This cover closes the gear room on the right of a robot's wrist and carries two things: the outer end of a layshaft, and the hollow trunnion on which the wrist bends.

Axes: x forward and z up from the bend axis; depth outward from the body's seat. The body is round behind, 50 mm in radius about the axis, and runs forward to a wall at x = 74. It has M3 threads at (−38, ±20), (10, ±43) and (66, ±39), and 4 mm pins at (−20, 36) and (40, −43). The fork's cheek stands at depth 9.

The layshaft's bearing, 15 × 28 × 7, is centred on (38, 0) from −1.5 to 5.5 and loads the cover with 1.2 kN. The trunnion has a 24 mm spigot, six M3 screws on a 31 mm circle, and a 40 mm flange that seats at 7.5 beside its bearing's inner ring. It brings 1.3 kN. Grease inside, 1,500 a year.

Two bores and two pin holes must agree closely, so the piece is milled from 6061 plate, with both bores and the pin holes cut from the inner side in one clamping.

The plate is 7 mm thick, which leaves 2 mm to the cheek. Only a land 44 mm across stands to 7.5. It carries the trunnion's flange and the inner ring, and keeps the rest of the cover off that bearing.

The layshaft's bearing sits 5.5 mm deep in a 27.99 mm bore, a light press. Its 1.2 kN makes 1,200 / (28 × 5.5) = 8 MPa there. A relief 23 mm across and 0.3 deep keeps the turning inner ring off the floor, which is still 1.2 mm thick.

The trunnion's threads go right through the land: 7.5 mm, or 2.5 diameters, good for M3 in aluminium. They open into the greased room, so their screws are set in sealing compound. Six counterbored holes sink the cover's own screw heads, because the cheek passes so close.

CAD program (build123d, mm):

```python
"""Wrist gear cover. The origin is on the bend axis; the body's seat is at y = -57, and depth runs from there toward -Y."""

import math
from typing import NamedTuple
from build123d import *

TIGHT = 0.01  # off the diameter of a small ball bearing's seat
PITCHES = {3: 0.5, 4: 0.7, 5: 0.8, 6: 1, 8: 1.25, 10: 1.5, 12: 1.75, 9.73: 0.907, 16.66: 1.337}
CLEAR = {3: 3.4, 4: 4.5, 5: 5.5, 6: 6.6, 8: 9, 10: 11, 12: 13.5}
CUT = Mode.SUBTRACT


def spot(way, level, u=0, v=0):
    """The point at a level along an axis; u, v are (x, y) across Z, (x, z) across Y and (y, z) across X."""
    return Vector({"X": (level, u, v), "Y": (u, level, v), "Z": (u, v, level)}[way[-1]])


def sense(way):
    return -1 if way[0] == "-" else 1


def toward(way):
    return spot(way, sense(way))


def seated(way, level, u=0, v=0):
    """A place whose z points along way."""
    return Plane(spot(way, level, u, v), x_dir=spot(way, 0, 1), z_dir=toward(way)).location


def polar(r, angle, centre=(0, 0)):
    return centre[0] + r * math.cos(math.radians(angle)), centre[1] + r * math.sin(math.radians(angle))


def ring(d, count, start=0, centre=(0, 0)):
    return [polar(d / 2, start + 360 * k / count, centre) for k in range(count)]


class Round(NamedTuple):
    """An arc of an outline, given by its centre."""
    u: float
    v: float
    r: float


def bends(corners, inset=0):
    """Start, middle and end of each arc of an anticlockwise outline of corners (u, v, radius) and Rounds."""
    nodes = [(complex(*c[:2]), c.r if isinstance(c, Round) else 0) for c in corners]
    lines = []
    for (a, ra), (b, rb) in zip(nodes, nodes[1:] + nodes[:1]):
        lean = math.asin((ra - rb) / abs(b - a))
        heading = (b - a) / abs(b - a) * complex(math.cos(lean), math.sin(lean))
        lines.append((a - 1j * heading * (ra - inset), heading))
    arcs = []
    for corner, (p, into), (q, out) in zip(corners, lines[-1:] + lines, lines):
        swing = math.atan2((out / into).imag, (out / into).real)
        if isinstance(corner, Round):
            swing, r, centre = swing % math.tau, corner.r - inset, complex(*corner[:2])
        else:
            side = math.copysign(1, swing)
            r = side * max(corner[2] - side * inset, 1) if corner[2] else 0
            tip = p + into * ((q - p) / out).imag / (into / out).imag
            centre = tip - into * r * math.tan(swing / 2) + 1j * into * r
        arcs.append([centre - 1j * into * r * complex(math.cos(t), math.sin(t)) for t in (0, swing / 2, swing)])
    return [[(p.real, p.imag) for p in arc] for arc in arcs]


def outline(axis, level, corners, inset=0):
    arcs = [[spot(axis, level, *p) for p in arc] for arc in bends(corners, inset)]
    edges = []
    for arc, following in zip(arcs, arcs[1:] + arcs[:1]):
        if (arc[0] - arc[2]).length > 1e-6:
            edges.append(Edge.make_three_point_arc(*arc))
        if (arc[2] - following[0]).length > 1e-6:
            edges.append(Edge.make_line(arc[2], following[0]))
    return Face(Wire(edges))


def prism(axis, corners, start, end, mode=Mode.ADD, inset=0):
    extrude(outline(axis, start, corners, inset), amount=abs(end - start), dir=spot(axis, end - start).normalized(), mode=mode)


class Holes(NamedTuple):
    """Like holes in a face that looks along way. kind: drill, tap or ream; head: a counterbore's diameter and depth."""
    name: str
    way: str
    level: float
    spots: list
    d: float
    depth: float
    kind: str = "drill"
    head: tuple = ()

    @property
    def drill(self):
        """Diameter and full depth of the drill that goes first."""
        if self.kind == "tap":
            return round(self.d - PITCHES[self.d] + 0.01, 1), self.depth + 2 * PITCHES[self.d]
        return (self.d - 0.2, self.depth + 1) if self.kind == "ream" else (self.d, self.depth)

    def places(self, lift=0):
        return [seated(self.way, self.level + sense(self.way) * lift, *s) for s in self.spots]

    def cutters(self):
        d, deep = self.drill
        steps = [(self.head[0] / 2, 0), (self.head[0] / 2, -self.head[1]), (self.d / 2, -self.head[1])] if self.head else [(self.d / 2, 0)]
        steps += [(self.d / 2, -self.depth), (d / 2, -self.depth)] if d < self.d else []
        steps += [(d / 2, -deep), (0, -deep - d / 2 * math.tan(math.radians(20))), (0, 0)]
        tool = Solid.revolve(Face(Wire.make_polygon([(r, 0, h) for r, h in steps])), 360, Axis.Z)
        return [place * tool for place in self.places()]


class Seat(NamedTuple):
    """A milled round seat from its mouth down to its floor, with a lead-in, and perhaps a spigot left standing in it."""
    name: str
    way: str
    mouth: float
    floor: float
    d: float
    centre: tuple = (0, 0)
    lead: float = 0
    spigot: float = 0

    def cutters(self):
        r, deep, inner = self.d / 2, abs(self.mouth - self.floor), self.spigot / 2
        wall = [(r, deep - self.lead), (r + self.lead, deep)] if self.lead and not inner else [(r, deep)]
        core = [(inner - self.lead, deep), (inner, deep - self.lead)] if self.lead and inner else [(inner, deep)]
        section = Face(Wire.make_polygon([(a, 0, h) for a, h in [(inner, 0), (r, 0), *wall, *core]]))
        return [seated(self.way, self.floor, *self.centre) * Solid.revolve(section, 360, Axis.Z)]


def machine(*features):
    for feature in features:
        add(feature.cutters(), mode=CUT)


BEARINGS = {"688": (8, 16, 5), "6900": (10, 22, 6), "6902": (15, 28, 7)}
BEARING_SEATS = {name: od - TIGHT for name, (_, od, _) in BEARINGS.items()}
WRIST_HALF = 64
PRONG_R = 50
GEAR_COVER_Y = -57
TWIST_SEAT_X = 74
SPUR_MODULE, SPUR_PINION, SPUR_WHEEL = 0.8, 18, 77
LAYSHAFT = (SPUR_MODULE * (SPUR_PINION + SPUR_WHEEL) / 2, 0)
GEAR_COVER_SCREWS = Holes("gear cover screws", "-Y", GEAR_COVER_Y, [(u, s * v) for u, v in ((-38, 20), (10, 43), (66, 39)) for s in (-1, 1)], 3, 8, "tap")
GEAR_COVER_DOWELS = Holes("gear cover dowels", "-Y", GEAR_COVER_Y, [(-20, 36), (40, -43)], 4, 6, "ream")
GEAR_COVER = [Round(0, 0, PRONG_R), (TWIST_SEAT_X - 0.5, -PRONG_R - 2, 3), (TWIST_SEAT_X - 0.5, PRONG_R + 2, 3)]
LAY_BEARING_Y = (-55.5, -62.5)
TRUNNION_SPIGOT, TRUNNION_LAND, TRUNNION_SEAT = 24, 44, WRIST_HALF + 0.5  # the land carries the trunnion and its bearing's inner ring
GEAR_COVER_INSIDE = [Seat("bore for the trunnion", "+Y", GEAR_COVER_Y, -TRUNNION_SEAT - 0.5, TRUNNION_SPIGOT, lead=0.3),
                     Seat("layshaft bearing seat", "+Y", GEAR_COVER_Y, LAY_BEARING_Y[1], BEARING_SEATS["6902"], LAYSHAFT, 0.3),
                     Seat("relief under it", "+Y", LAY_BEARING_Y[1], LAY_BEARING_Y[1] - 0.3, 23, LAYSHAFT)]
GEAR_COVER_FACE = Seat("face round the trunnion's land", "-Y", -TRUNNION_SEAT, -WRIST_HALF, 184, spigot=TRUNNION_LAND)
TRUNNION_SCREWS = Holes("trunnion screws", "-Y", -TRUNNION_SEAT, ring(31, 6), 3, 9, "tap")
GEAR_COVER_PINS = Holes("dowels", "+Y", GEAR_COVER_Y, GEAR_COVER_DOWELS.spots, 4, 7.5, "ream")
GEAR_COVER_HOLES = Holes("screws", "-Y", -WRIST_HALF, GEAR_COVER_SCREWS.spots, CLEAR[3], 7.5, head=(6.5, 3))

with BuildPart() as cover:
    prism("Y", GEAR_COVER, GEAR_COVER_Y, -TRUNNION_SEAT)
    machine(*GEAR_COVER_INSIDE, GEAR_COVER_FACE, GEAR_COVER_PINS, GEAR_COVER_HOLES, TRUNNION_SCREWS)

result = cover.part
```
